Design the ring that holds the wound stator of a flat direct drive motor on its base, passes on 135 N m of peak torque and leads about 190 W of heat down. With heights from the mounting face, the base's top is at 18 mm and has a 155.9 mm pilot, 3 mm high; screws can come up from below except between -6° and 60°, where the power wiring lies. The lamination stack has a 178 mm bore, stands from 26 to 64.9 mm, and has two half-round notches for 5 mm pins, 16 mm long, at 25° and 205°. Inside, a clamp ring 168 mm across turns above 55 mm, its screw heads reach down to 51 mm on a 159 mm circle, and a 150 mm ring turns below it. A fixed coil casting surrounds the stack. Yearly need: 500.

Heat picks the material. From mid-stack to the base, about 27 mm, 190 W through the lower section costs roughly 5 K in aluminium 6061-T6 and 18 K in steel. The ring is turned from tube, with stack seat and pilot bore cut in one chucking, then milled and drilled.

The 177.9 mm seat leaves 0.05 mm all round for glue, and a 186 mm flange sets the stack's height. The seat runs to 65 mm, so all sheets but the few at its relief groove and lead-in have support behind them. That needs a thin sleeve: above 49 mm the bore opens from 156 to 170 mm, which clears the turning ring by 1 mm and its screw heads by 2 mm. The sleeve is 3.95 mm thick, and 1.45 mm behind the two pin grooves, its weakest place.

Ten M5 threads on a 167 mm circle hold 626 N m by friction at 5 kN each. A dowel hole only sets the angle.

CAD program (OpenSCAD, mm):

```openscad
// Stator carrier.

$fn = 96;
RING_FN = 360;
eps = 0.01;

EDGE = 1;
LEAD_IN = 0.5;
BASE_T = 18;
M5 = 5;
M5_PITCH = 0.8;
M5_DRILL = 4.2;
DRILL_POINT = 140;
DRILL_PAST = 3.5;
GLUE_PLAY = 0.1;
STACK_ID = 178;
STACK_Z = 26;
KEY_D = 5;
KEY_Z = 48;
KEY_ANGLES = [25, 205];
KEY_SEAT_D = KEY_D + GLUE_PLAY;
RELIEF_W = 2;
RELIEF_DEPTH = 0.3;
// a sleeve round the turning outer clamp ring seats the stack to its top
CARRIER_ID = 156;
CARRIER_OD = 186;
CARRIER_TOP = 65;
SLEEVE_ID = 170;
SLEEVE_Z = 49;
CARRIER_PCD = 167;
BASE_THREAD_DEPTH = 10;
DOWEL_DEPTH = 6;
DOWEL_SLIP_D = 4.1;

CARRIER_ANGLES = [for (k = [2:11]) 15 + 30 * k];  // the power connector takes two of the twelve places
CARRIER_DOWEL_ANGLE = 150;
SEAT_D = STACK_ID - GLUE_PLAY;

// Half section, as [r, z] or [r, z, chamfer]
CARRIER_OUTSIDE = [
    [SEAT_D / 2, CARRIER_TOP, EDGE],
    // the relief groove at the shoulder of the seat
    [SEAT_D / 2, STACK_Z + RELIEF_W],
    [SEAT_D / 2 - RELIEF_DEPTH, STACK_Z + RELIEF_W],
    [SEAT_D / 2 - RELIEF_DEPTH, STACK_Z],
    [CARRIER_OD / 2, STACK_Z, LEAD_IN],
    [CARRIER_OD / 2, BASE_T, LEAD_IN]
];
CARRIER_INSIDE = [
    [CARRIER_ID / 2, BASE_T, LEAD_IN],
    [CARRIER_ID / 2, SLEEVE_Z, LEAD_IN],
    [SLEEVE_ID / 2, SLEEVE_Z],
    [SLEEVE_ID / 2, CARRIER_TOP, LEAD_IN]
];

function xy(p) = [p[0], p[1]];

// The point at a distance from a towards b
function towards(a, b, distance) = a + distance * (b - a) / norm(b - a);

function chamfered(points) = let (n = len(points)) [
    for (i = [0:n - 1])
        let (
            p = points[i],
            at = xy(p),
            before = xy(points[(i + n - 1) % n]),
            after = xy(points[(i + 1) % n])
        )
        each len(p) == 3
            ? [towards(at, before, p[2]), towards(at, after, p[2])]
            : [at]
];

function drill_depth(pitch, depth) = ceil(depth + DRILL_PAST * pitch);

// A hole into -z: tapped or reamed to d, and drilled on to the drill's point.
module blind_hole(d, depth, drill, drilled, angle = DRILL_POINT) {
    point = drill / 2 * tan(90 - angle / 2);
    rotate_extrude()
        polygon([
            [0, eps],
            [d / 2, eps],
            [d / 2, -depth],
            [drill / 2, -depth],
            [drill / 2, -drilled],
            [0, -drilled - point]
        ]);
}

module tapped_m5(depth) {
    blind_hole(M5, depth, M5_DRILL, drill_depth(M5_PITCH, depth));
}

module reamed(d, depth) {
    blind_hole(d, depth, d - 0.2, depth + 1);
}

module polar(r, angle, z) {
    translate([r * cos(angle), r * sin(angle), z])
        children();
}

module from_below(angle) {
    polar(CARRIER_PCD / 2, angle, BASE_T)
        rotate([180, 0, 0])
            children();
}

module carrier() {
    difference() {
        rotate_extrude($fn = RING_FN)
            polygon(chamfered(concat(CARRIER_OUTSIDE, CARRIER_INSIDE)));

        for (angle = KEY_ANGLES)
            polar(STACK_ID / 2, angle, KEY_Z)
                cylinder(d = KEY_SEAT_D, h = CARRIER_TOP - KEY_Z + eps);

        for (angle = CARRIER_ANGLES)
            from_below(angle)
                tapped_m5(BASE_THREAD_DEPTH);

        from_below(CARRIER_DOWEL_ANGLE)
            reamed(DOWEL_SLIP_D, DOWEL_DEPTH);
    }
}

carrier();
```
